This piece joins a robot's last two axes and houses the bevel gears between them. 300 a year. Datum: where the axes cross; x along the bend axis, z along the tool axis, tool at -z; mm.

- Bend reducer's output: face x = -53.5, 62 spigot, eight M4 and a 4 mm pin (202.5°) on a 46 circle. Its fixed case, 74 across, reaches x = -57, and its shaft, 26 across, x = -52.5.
- Tool reducer: flange 95 at z = -59.5, body 74 rising 25.5, twelve M3 on an 84 circle; its gear reaches z = -25.
- Cross shaft on x: bearing 22 x 6 from x = -49.5, seal 17 x 3 behind; gear 64 across, x = -38 to -28.
- Filament guide on z: 26 mm, pressed in from z = -21.
- Gear cap: nine M3 at radius 48 on x = -33; two M3 at (-14, ±38.5) on z = -21.
- Fluid grease, filled and vented.
- Forearm's cheek: x = -59.
- Mastering holes, 4 mm: for the bend axis, in line with the cheek's at y = 0, z = 61.5; for the tool axis, on the ring's side, for a gauge to the tool flange's pin hole.
- Loads: 48 N m about x; 10 kg, 186 from it.

The two reducers stand at right angles, so the body is a disc and a ring cast as one: a 114 mm disc, 25 mm thick, for the bend axis, and a 98 mm ring, 38.5 mm high, round the tool reducer. It hangs at the arm's far end, so I choose A356, sand cast on one core and heat treated to T6. The disc's back clears the cheek by 1 mm.

The ring hides one of the eight output screws. Seven M4 at about 4 kN each, with friction of 0.15 on 23 mm radius, still hold 97 N m, twice the load. The pin only sets the angle.

The ring's wall is 12 mm, enough for the M3 threads. Its 3.5 mm roof holds the guide and has a window where the gears mesh. O-ring recesses at both reducers keep the grease in. It enters by a port on one side and pushes air out by a vent opposite; cored ways lead both past the reducer.

CAD program (CadQuery, mm):

```python
"""Wrist body."""

from math import cos, radians, sin, tan
import cadquery as cq

LEAD_IN = 0.5
FACE_SEAL = {1.5: 1.15, 2: 1.5}  # O-ring cord: depth of its recess
GROOVE_W = {1.5: 1.984, 2: 3.175}  # O-ring cord: width of its groove, which is the cutter's
M3, PLUG = (3, 0.5), (10, 1)  # thread diameter, pitch


def polar(r, angle, u=0, v=0):
    return u + r * cos(radians(angle)), v + r * sin(radians(angle))


def circle(pcd, count, start=0, u=0, v=0):
    return [polar(pcd / 2, start + 360 * k / count, u, v) for k in range(count)]


WAVE_BODY = 74
WAVE_FACE = 19
WAVE_OUTPUT_D = 62
WAVE_SHAFT = 26
WAVE_PILOT = 3
WAVE_CASE_PCD = 84
WAVE_CLOCK = 15
WAVE_CASE_RING = circle(WAVE_CASE_PCD, 12, WAVE_CLOCK)
WAVE_OUTPUT_RING = circle(46, 8)
WAVE_DOWEL = (4, 10)
WAVE_DOWEL_ANGLE = 202.5
WAVE_DOWEL_AT = polar(WAVE_OUTPUT_RING[0][0], WAVE_DOWEL_ANGLE)
J5_SEAT, J5_ZERO_AT = -72.5, (0, 61.5)
DISC_R, DISC_X, RING_R, RING_Z = 57, (-58, -33), 49, (-59.5, -21)
DISC_MARK = (-57, -45, 50, 67)  # x, x, z, z
J5_FACE, J6_SEAT = J5_SEAT + WAVE_FACE, RING_Z[0]
WRIST_FLOOR, WRIST_ROOF, CROSS_BEARING_X, BEVEL_ROOM_D = -42.5, -24.5, -49.5, 69
CAP_SCREWS = [polar(48, a) for a in range(-10, 191, 25)]
GUIDE_SEAT = 26
WRIST_PORT_AT, GREASE_WAY = (-20, -41), (29, 14)  # a way leads past the J6 unit from the port, and another to the vent: y, diameter
CAP_FOOT_SCREWS = [(-14, -38.5), (-14, 38.5)]
BEVEL_WINDOW = (DISC_X[1], -19.6, 72)  # x, x, width
CROSS_SEAL, CROSS_SEAL_X = (10, 17, 3), CROSS_BEARING_X - 3.2
J5_FACE_RINGS = ((34, 1.5), (54, 1.5))
J5_OUTPUT_RING = [(y, z) for y, z in WAVE_OUTPUT_RING if z > RING_Z[1]]  # the ring hides the eighth


def holes(plane, origin, d, pitch, depth, points=((0, 0),), through=False):
    """Like holes, each with its tap drill and drill point, down from their mouths on a plane."""
    core = (d - pitch) / 2
    drilled = depth + ((3.6 if through else 2.5) * pitch or 1)
    thread = [(d / 2, -depth), (core, -depth)] if pitch else []
    profile = [(0, 0), (d / 2, 0), *thread, (core, -drilled), (0, -drilled - core / tan(radians(70)))]
    drill = cq.Workplane("XZ").polyline(profile).close().revolve(360, (0, 0, 0), (0, 1, 0)).val()
    return (
        cq.Workplane(plane, origin=origin)
        .pushPoints(list(points))
        .eachpoint(lambda loc: drill.moved(loc), useLocalCoordinates=True)
    )


(back, front), (low, high) = DISC_X, RING_Z

# Ring around the J6 unit
corner = 34
ring = (
    cq.Workplane("XY", origin=(0, 0, low))
    .moveTo(back + 5 + corner, -RING_R)
    .lineTo(0, -RING_R)
    .threePointArc((RING_R, 0), (0, RING_R))
    .lineTo(back + 5 + corner, RING_R)
    .tangentArcPoint((back + 5, RING_R - corner), relative=False)
    .lineTo(back + 5, corner - RING_R)
    .tangentArcPoint((back + 5 + corner, -RING_R), relative=False)
    .close()
    .extrude(high - low)
)

# Disc on the J5 unit: its front has draft from the parting at y = 0, and is machined above the ring
rise = 60 * tan(radians(1.1))
draft = (
    cq.Workplane("XY")
    .polyline([(back - 1, -60), (front + 2, -60), (front + 2 + rise, 0), (front + 2, 60), (back - 1, 60)])
    .close()
    .extrude(60, both=True)
)
disc = (
    cq.Workplane("YZ", origin=(back, 0, 0))
    .circle(DISC_R)
    .extrude(front + 4 - back)
    .faces(">X")
    .edges()
    .fillet(7)
    .intersect(draft)
    .cut(cq.Workplane("XY").box(30, 130, 100, centered=(False, True, False)).translate((front, 0, high)))
)

# Mark for the J5 zero hole
x0, x1, z0, z1 = DISC_MARK
mark = (
    cq.Workplane("XZ", origin=((x0 + x1) / 2, 0, (z0 + z1) / 2))
    .placeSketch(cq.Sketch().rect(x1 - x0, z1 - z0).vertices().fillet(3))
    .extrude(5, taper=3)
)
mark = mark.union(mark.mirror("XZ"))

wrist = ring.union(disc).union(mark)

# Cast room for the bevel gears, and grease ways
room = (
    cq.Workplane("YZ", origin=(WRIST_FLOOR, 0, 0))
    .circle(BEVEL_ROOM_D / 2 + 1)
    .extrude(front + 11 - WRIST_FLOOR)
    .faces("<X")
    .edges()
    .fillet(3)
)
ways = (
    cq.Workplane("XY", origin=(WRIST_PORT_AT[0], 0, WRIST_PORT_AT[1] - 3))
    .pushPoints([(0, -GREASE_WAY[0]), (0, GREASE_WAY[0])])
    .circle(GREASE_WAY[1] / 2)
    .extrude(WRIST_ROOF - WRIST_PORT_AT[1])
)
wrist = wrist.cut(room).cut(ways)

# Seats on the J6 axis: face seal, unit and guide
bore, guide, recess = WAVE_BODY / 2, GUIDE_SEAT / 2, J6_SEAT + FACE_SEAL[1.5]
j6_seats = (
    cq.Workplane("XZ")
    .polyline([
        (0, J6_SEAT - 1),
        (bore + 2, J6_SEAT - 1),
        (bore + 2, recess),
        (bore + LEAD_IN, recess),
        (bore, recess + LEAD_IN),
        (bore, WRIST_ROOF),
        (guide + LEAD_IN, WRIST_ROOF),
        (guide, WRIST_ROOF + LEAD_IN),
        (guide, high + 1),
        (0, high + 1),
    ])
    .close()
    .revolve(360, (0, 0, 0), (0, 1, 0))
)

# Seats on the J5 axis: unit, its pilot, cross shaft's seal and bearing
pilot, seal = WAVE_OUTPUT_D / 2, CROSS_SEAL[1] / 2
j5_seats = (
    cq.Workplane("XY")
    .polyline([
        (back - 1, 0),
        (back - 1, bore + 1),
        (J5_FACE - WAVE_PILOT, bore + 1),
        (J5_FACE - WAVE_PILOT, pilot + LEAD_IN),
        (J5_FACE - WAVE_PILOT + LEAD_IN, pilot),
        (J5_FACE, pilot),
        (J5_FACE, 7),
        (CROSS_SEAL_X, 7),
        (CROSS_SEAL_X, seal),
        (CROSS_BEARING_X - LEAD_IN, seal),
        (CROSS_BEARING_X, seal + LEAD_IN),
        (CROSS_BEARING_X, 11),
        (WRIST_FLOOR - 1 - LEAD_IN, 11),
        (WRIST_FLOOR - 1, 11 + LEAD_IN),
        (WRIST_FLOOR - 1, 15),
        (WRIST_FLOOR + 2, 15),
        (WRIST_FLOOR + 2, 0),
    ])
    .close()
    .revolve(360, (0, 0, 0), (1, 0, 0))
)
wrist = wrist.cut(j6_seats).cut(j5_seats)

# Window for the bevel gears
window = (
    cq.Workplane("XY")
    .box(BEVEL_WINDOW[1] - BEVEL_WINDOW[0], BEVEL_WINDOW[2], 6, centered=(False, True, False))
    .edges("|Z")
    .fillet(6.5)
    .translate((BEVEL_WINDOW[0], 0, high - 5))
)
wrist = wrist.cut(window)

# Grooves in the J5 face: mean diameter, width, depth
grooves = [(WAVE_SHAFT - 2, 3.969, 1.5)]  # clears the end of the unit's shaft
grooves += [(d + cord, GROOVE_W[cord], FACE_SEAL[cord]) for d, cord in J5_FACE_RINGS]
for d, width, depth in grooves:
    wrist = wrist.cut(
        cq.Workplane("YZ", origin=(J5_FACE, 0, 0)).circle((d + width) / 2).circle((d - width) / 2).extrude(depth)
    )

# Screws into the J5 unit's output
wrist = (
    wrist.copyWorkplane(cq.Workplane("YZ", origin=(WRIST_FLOOR, 0, 0)))
    .pushPoints(J5_OUTPUT_RING)
    .cboreHole(4.5, 8, 4.3)
)

# Spot face for the port's plug
port_x, port_z = WRIST_PORT_AT
wrist = wrist.cut(cq.Workplane("XZ", origin=(port_x, 3 - RING_R, port_z)).circle(9).extrude(7))

J5_DOWEL_HOLE = holes("ZY", (J5_FACE, *WAVE_DOWEL_AT), WAVE_DOWEL[0], 0, WAVE_DOWEL[1] / 2)
CAP_TAPS = holes("YZ", (front, 0, 0), *M3, 8, CAP_SCREWS)
CAP_FOOT_TAPS = holes("XY", (0, 0, high), *M3, 7, CAP_FOOT_SCREWS)
J6_CASE_TAPS = holes("YX", (0, 0, J6_SEAT), *M3, 9, [(y, x) for x, y in WAVE_CASE_RING])
WRIST_PORT = holes("XZ", (port_x, -RING_R, port_z), *PLUG, 16, through=True)
WRIST_VENT = holes("ZX", (port_x, RING_R, port_z), *PLUG, 16, through=True)
J6_ZERO = holes("ZX", (0, RING_R, -52), 4, 0, 8)  # its gauge goes to the flange's pin hole
J5_ZERO = holes("ZY", (DISC_MARK[0], *J5_ZERO_AT), 4, 0, 12, through=True)

for drilled in (J5_DOWEL_HOLE, CAP_TAPS, CAP_FOOT_TAPS, J6_CASE_TAPS, WRIST_PORT, WRIST_VENT, J6_ZERO, J5_ZERO):
    wrist = wrist.cut(drilled)

result = wrist
```
